- Ties the two side girders of a spraying drone together and takes its arms' bending. One part serves three places.
- Datum: the member's own middle, x across the aircraft, y fore and aft, z up.
- Girders' inner faces at x = ±131.5; four M5 screws enter each end at y ±8.5, z ±14, up to 14 mm deep.
- Brackets and plates lie on its front and back, held by M4 bolts right through at x = ±104, z = 0. The bolts must not crush it.
- Clamp levers and posts screw in from above, M5, at x = ±118 and ±70; their seat is at z = 21.
- A battery bay beside it limits it to 31 mm fore and aft.
- Worst load: 113 N·m of upward bending at each end, from a 260 N rotor.
- 1,500 a year.

The same section is wanted along the whole length, with screws into both ends, so I have it extruded in 6063-T6 with the four screw ports in the die. Sawing to 263 mm, drilling and tapping finish it. At 1,500 a year that pays for the die, a hollow one with five cores, and no end plates need welding.

The section is 30 × 42 mm. Metal is gathered in the corners round the ports, and the sides thin to 2 mm between them. The ends are tapped M5 to 16 mm. A narrow slot runs up the middle of the hollow and leaves 5 mm of roof, one diameter of thread for the M5 studs above.

The cross holes are 6 mm, so a spacer sleeve fits round each M4 bolt and carries its clamping force past the thin sides. Bending gives roughly 20 MPa, so the member is stiff rather than highly stressed. Every piece has every hole, which makes all three interchangeable.

The model, in CadQuery:

```python
"""Cross member."""

import cadquery as cq

GIRDER_X = 134
GIRDER_T = 2.5
WEB_X = GIRDER_X - GIRDER_T
MEMBER_W, MEMBER_H = 30, 42
PORTS, PORT_DEPTH = [(y, z) for y in (-8.5, 8.5) for z in (-14, 14)], 16
TIE_X, TIE_SLEEVE, LEVER_X, POST_X = 104, 6, 118, 70


def mirrored(half):
    """The whole of an outline, from its half on the +x side."""
    return [*half, *((-x, y) for x, y in reversed(half) if x)]


outer = cq.Workplane("XY").box(2 * WEB_X, MEMBER_W, MEMBER_H).edges("|X").fillet(1.5)
hollow = (
    cq.Workplane("YZ", origin=(-WEB_X, 0, 0))
    .polyline(mirrored([(4.2, -16), (4.2, -9.7), (13, -9.7), (13, 9.7), (4.2, 9.7), (4.2, 16)]))
    .close()
    .extrude(2 * WEB_X)
    .edges("|X")
    .fillet(1)
)
member = outer.cut(hollow)

member = member.faces(">X").workplane(origin=(0, 0, 0)).pushPoints(PORTS).hole(4.2)
for side in ("<X", ">X"):
    member = member.faces(side).workplane(origin=(0, 0, 0)).pushPoints(PORTS).hole(5, PORT_DEPTH)

member = (
    member.faces("<Y")
    .workplane(origin=(0, 0, 0))
    .pushPoints([(-TIE_X, 0), (TIE_X, 0)])
    .hole(TIE_SLEEVE)
)
member = (
    member.faces(">Z")
    .workplane(origin=(0, 0, 0))
    .pushPoints([(side * x, 0) for side in (-1, 1) for x in (LEVER_X, POST_X)])
    .hole(5, MEMBER_H / 2 - 15)
)

result = member
```
